- The middle of a hydraulic gear pump's housing: it surrounds two meshing gears and takes both hose fittings.
- Datum: rear end face z = 0, midway between the gear axes at (0, ±10.5); outlet toward +x.
- Inside: gears with 24.46 mm tips, 17 wide, between two sliding figure-8 blocks with 24.47 mm lobes, each 13.94 long. Total end float 0.09 to 0.15. Oil must pass along the blocks' waists, which are 16.4 wide.
- G3/8 fittings from both x sides, at y = 0 and mid-length; 12.5 mm of full thread.
- A cover on each end, held by four M8 screws through (±20.5, ±20.5).
- Each cover carries two 4 mm dowels at (-7, ±29), standing out 6 mm.
- Rubber seals in the covers press on the end faces and cross the chamber's edge.
- Pulsing oil at up to 250 bar, -15 to 80 °C.
- 30,000 a year.

Chamber and screws run the same way, so the body is one constant section: a solid extruded 7075-T6 profile, sawn and milled. The strong alloy is for the pulsing pressure. At 250 bar the stress averages 41 MPa in the 13.75 mm end walls and peaks at the port edges.

The length is 45 mm: 17 for the gears, twice 13.94 for the blocks and 0.12 of float. The bores are 24.5 mm, which leaves the tips 0.02 mm to the wall. A 19 mm wide waist joins them and gives the oil a channel 1.3 mm deep past each block.

The 62 mm width has to hold the ports. Thread and tap lead need 15.8 mm, and the wall there is 21.5 mm. The 15 mm tap drill simply runs on into the chamber.

The dowel holes are 4.03 mm, free on the pins, because the covers hold them. The chamber's mouths have no chamfer, since the rubber crosses them.

The model, in FreeCAD:

```python
"""Body."""

import math
import FreeCAD as App
import Part
from FreeCAD import Vector

MODULE = 1.75
TEETH = 12
CENTRES = MODULE * TEETH
CHAMBER_D = CENTRES + 2 * MODULE
BODY_W, BODY_H, BODY_L, END_R, CORNER_R = 62, 73, 45, 48, 3
WAIST_W = 19
SCREW_PITCH = 41
SCREW_HOLE = 8.5
DOWEL_DEPTH = 6.5
DOWEL_X, DOWEL_Y = -7, 29  # off the middle, so that the covers go on one way only
DOWEL_SLIP_D = 4.03
DOWEL_DRILL = 3.8
DOWEL_DRILL_DEPTH = 7.5
DOWEL_MOUTH = 4.6
PORT_D, PORT_PITCH, PORT_DRILL = 16.66, 1.337, 15  # G3/8, ISO 228; the tap drill runs on into the chamber
PORT_DEPTH = 12.5 + 2.5 * PORT_PITCH  # full thread to ISO 1179, and the tap's lead
SCREWS = [(i * SCREW_PITCH / 2, j * SCREW_PITCH / 2) for i, j in ((1, 1), (-1, 1), (-1, -1), (1, -1))]
DOWELS = [(DOWEL_X, DOWEL_Y), (DOWEL_X, -DOWEL_Y)]


def point(d):
    """Length of a 140 degree drill point."""
    return d / 2 * math.tan(math.radians(20))


def turned(profile):
    """A solid of revolution about Z from (radius, z) corners."""
    corners = [Vector(r, 0, z) for r, z in profile]
    face = Part.Face(Part.makePolygon(corners + corners[:1]))
    return face.revolve(Vector(0, 0, 0), Vector(0, 0, 1), 360)


def dowel_hole(d):
    """Countersunk and reamed from z = 0 down, over the drill's point."""
    r, drill, mouth = d / 2, DOWEL_DRILL / 2, DOWEL_MOUTH / 2
    return turned([(0, 0), (mouth, 0), (r, r - mouth), (r, -DOWEL_DEPTH), (drill, -DOWEL_DEPTH), (drill, -DOWEL_DRILL_DEPTH),
                   (0, -DOWEL_DRILL_DEPTH - point(DOWEL_DRILL))])


def outline():
    """The uncut block: two flats and two arched ends."""
    block = Part.makeBox(BODY_W, 2 * BODY_H, BODY_L, Vector(-BODY_W / 2, -BODY_H, 0))
    for way in (1, -1):
        block = block.common(Part.makeCylinder(END_R, BODY_L, Vector(0, way * (BODY_H / 2 - END_R), 0)))
    corners = [e for e in block.Edges if e.BoundBox.ZLength > BODY_L / 2]
    return block.makeFillet(CORNER_R, corners)


def chamber():
    x, r = WAIST_W / 2, CHAMBER_D / 2
    y = CENTRES / 2 - math.sqrt(r**2 - x**2)  # where the waist meets the bores
    top = CENTRES / 2 + r
    wire = Part.Wire([
        Part.LineSegment(Vector(x, -y, 0), Vector(x, y, 0)).toShape(),
        Part.Arc(Vector(x, y, 0), Vector(0, top, 0), Vector(-x, y, 0)).toShape(),
        Part.LineSegment(Vector(-x, y, 0), Vector(-x, -y, 0)).toShape(),
        Part.Arc(Vector(-x, -y, 0), Vector(0, -top, 0), Vector(x, -y, 0)).toShape(),
    ])
    return Part.Face(wire).extrude(Vector(0, 0, BODY_L))


body = outline().cut(chamber())
for x, y in SCREWS:
    body = body.cut(Part.makeCylinder(SCREW_HOLE / 2, BODY_L, Vector(x, y, 0)))

hole = dowel_hole(DOWEL_SLIP_D)
hole_below = hole.rotated(Vector(0, 0, 0), Vector(1, 0, 0), 180)
for x, y in DOWELS:
    body = body.cut(hole.translated(Vector(x, y, BODY_L)))
    body = body.cut(hole_below.translated(Vector(x, y, 0)))

for side in (-1, 1):
    mouth, inward = Vector(side * BODY_W / 2, 0, BODY_L / 2), Vector(-side, 0, 0)
    body = body.cut(Part.makeCylinder(PORT_D / 2, PORT_DEPTH, mouth, inward))
    body = body.cut(Part.makeCylinder(PORT_DRILL / 2, BODY_W / 2, mouth, inward))

result = body.removeSplitter()
Part.show(result)
```
